Each fold-up seat of a children's picnic table has two arms that join its boards and carry it round its pivots. Four per table makes 8,000 a year, with no left and right hand.

Measure outward from the pivot axis with the seat lowered. The boards span 52 to 167 and 175 to 290 mm, with undersides 24 mm above the axis. Their 3 mm pilots, 30 deep, are at 89, 143, 199 and 253. The pivot is an M8 x 70 cup-head bolt with an 8 mm square neck, which must turn with the arm. Beyond the arm the bolt needs 2 mm of side gap, 20 of bearer and 10.7 for washer and nut.

The seat swings up 102 degrees. A table leg lies in the arm's own plane, inboard of the axis. Its edge leans 31 degrees from upright, inboard toward the top, and passes the axis at 47.7 mm, measured square to the edge.

Sitters' weight rests on the bearer, which ends at 242 mm. Someone of 900 N perched on the seat's outer corner bends the arm there with up to 52 Nm. Outdoors all year.

The arm must turn past the leg, so its short end matters most. A tail of 26 mm on a 48 mm deep batten has corners 35.4 mm from the axis, which pass the leg by 12 mm. The tail also leaves wood beyond the bolt hole to resist splitting.

The pivot lies at mid-depth, which puts the top edge 24 mm up, level with the boards' undersides. Thickness is 35 mm: with the 32.7 mm the bolt needs beyond the arm, 2.3 mm of thread passes the nut. The hole is 8.4 mm, so the square neck bites and the bolt turns with the seat.

The batten is 292 long and ends at 266, beyond the last screw and hidden under the outer board. Four 5 mm holes with 10 mm counterbores let 60 mm screws enter the boards by 30. At a counterbore, 52 Nm gives about 5.4 MPa, easy for pine.

It is sawn square and drilled in one jig, and fits either end of the seat.

The model, in OpenSCAD:

```openscad
// Seat batten. Lies along x with its pivot at the origin.

$fn = 96;

BOARD_W = 115;
BOARD_GAP = 8;
FRAME_T = 35;
FRAME_R = 5;
SEAT_BATTEN_L = 292;
SEAT_BATTEN_H = 48;
SEAT_BATTEN_TAIL = 26;  // the tail passes the leg by 12
SEAT_EDGE = 52;  // raised, the inner board stays 13 off the bearers and 3 off the legs
SEAT_MID = SEAT_EDGE + BOARD_W + BOARD_GAP / 2;
NECK_HOLE = 8.4;
SCREW_HEAD_D = 9;
SCREW_HOLE = 5;
COUNTERBORE_D = 10;
DRILL_ANGLE = 118;  // the head beds into the cone that the drill leaves
DRILL_CONE = (COUNTERBORE_D - SCREW_HOLE) / 2 / tan(DRILL_ANGLE / 2);
SCREW_GRIP = 30;
SCREW_SEAT = SCREW_GRIP - (SCREW_HEAD_D - SCREW_HOLE) / 2 + DRILL_CONE;
SEAT_SCREWS = [28, 82];  // each way from the middle of the seat
SIDES = [-1, 1];
SEAT_BATTEN_HOLES = [for (s = SIDES, x = SEAT_SCREWS) [SEAT_MID + s * x, 0]];
eps = 0.1;

module screw_holes(places) {
    depth = SEAT_BATTEN_H - SCREW_SEAT;
    for (p = places)
        translate([p[0], p[1], -SEAT_BATTEN_H / 2])
            rotate_extrude()
                polygon([
                    [0, -eps],
                    [COUNTERBORE_D / 2, -eps],
                    [COUNTERBORE_D / 2, depth],
                    [SCREW_HOLE / 2, depth + DRILL_CONE],
                    [SCREW_HOLE / 2, SEAT_BATTEN_H + eps],
                    [0, SEAT_BATTEN_H + eps]
                ]);
}

module batten() {
    difference() {
        translate([-SEAT_BATTEN_TAIL, 0, 0])
            rotate([90, 0, 90])
                linear_extrude(height = SEAT_BATTEN_L)
                    offset(r = FRAME_R)
                        offset(delta = -FRAME_R)
                            square([FRAME_T, SEAT_BATTEN_H], center = true);
        rotate([90, 0, 0])
            cylinder(d = NECK_HOLE, h = FRAME_T + 2 * eps, center = true);
    }
}

difference() {
    batten();
    screw_holes(SEAT_BATTEN_HOLES);
}
```
